- Inside a sheet-metal hood, beside a lift-up door, this piece carries a gas spring and a door stop, and passes their forces to the door's hinges.
- Datum: the hood's front face and the top of its roof.
- Pillar: its 1.5 mm jamb runs back to 60 mm.
- Roof: 1.5 mm sheet, bevelled from 50 down at the front to 50 back at the top.
- Hinge bar: 30 x 20 tube under the roof, centred 220 back; its end butts on this piece.
- Two round bosses, 20 mm across, are tapped M6 right through after welding: the spring's at 100 back and 218 down, the stop's at 98 back and 43 down.
- Load: up to 190 N from the spring when the door is shut, along its length and 21 mm out from the sheet; about 26 N at the stop.
- One left and one right per hood, 300 a year.

The spring pushes down on its boss and up on the door, whose hinges pull on the bar. If one sheet joins boss and bar, that loop closes through the sheet and little of it is left to the thin roof.

So the cheek is a flat web. It laps the jamb at the front, follows the bevel, and meets the roof back to 260, past the bar. Its rear edge slopes from there down to 130 back, just behind the spring's boss, and it ends 250 below the roof.

The spring's offset sets the thickness. 190 N x 21 mm bends a section about 117 wide; at 2 mm that is roughly 50 MPa on average. At the edge of the 20 mm boss, where the moment enters the sheet, it peaks at about 3 x 3990 / (π x 10 x 2²) = 95 MPa, still within DC01, whose lowest yield is 140.

Behind each boss is a 7 mm hole, so that the M6 tap can run through. The piece is laser-cut with corners rounded to 3 and welded in. It has no bends, so one shape serves both sides.

The part in CadQuery (millimetres):

```python
"""Cheek. Closes the pillar beside the door, and carries a gas spring and a door stop.
Drawn flat, in the machine's y and z: y runs back from the hood's front face, z up from the floor, with the roof's top at z = 1490."""

import math
import cadquery as cq

TOP = 1490
BEVEL = 50  # the hood's top front edge
SKIN = 1.5  # the roof's sheet
HINGE_Y = 180
HINGE_RISE = 4
DOOR_OPEN = 80
SPRING_L = 245
SPRING_DOOR, SPRING_Y, SPRING_SPARE = (152, 1443), 100, 3
LUG_TAIL = (250, 1394)
STOP_SLEEVE = (28, 10)  # rubber sleeve on the stop's boss, across and long; a tail on the door meets it
LOOSE = {4: 4.8, 5: 5.8, 6: 7}  # wide clearance holes by thread size; here the M6 one clears the tap

CREASE = TOP - BEVEL


def swung(point, angle):
    """Where a point (y, z) of the lift door is when the door is open by the angle."""
    y, z, a = point[0] - HINGE_Y, point[1] - TOP - HINGE_RISE, math.radians(angle)
    return HINGE_Y + y * math.cos(a) + z * math.sin(a), TOP + HINGE_RISE - y * math.sin(a) + z * math.cos(a)


SPRING_OPEN = swung(SPRING_DOOR, DOOR_OPEN)  # the springs are just short of their full length as the door meets its stops
SPRING_HOOD = (SPRING_Y, SPRING_OPEN[1] - math.sqrt((SPRING_L - SPRING_SPARE) ** 2 - (SPRING_OPEN[0] - SPRING_Y) ** 2))
DOOR_STOP = swung((LUG_TAIL[0] - 24 - STOP_SLEEVE[0] / 2, LUG_TAIL[1] + 11), DOOR_OPEN)

cheek = (
    cq.Workplane("XY")
    .polyline([(30, TOP - 250), (130, TOP - 250), (260, TOP - SKIN), (BEVEL + 2, TOP - SKIN), (6, CREASE + 2), (6, CREASE - 30), (30, CREASE - 54)])
    .close()
    .extrude(1, both=True)
    .edges("|Z")
    .fillet(3)
    .faces(">Z")
    .workplane(origin=(0, 0, 0))
    .pushPoints([SPRING_HOOD, DOOR_STOP])
    .hole(LOOSE[6])  # behind the bosses, for the tap
)

result = cheek
```
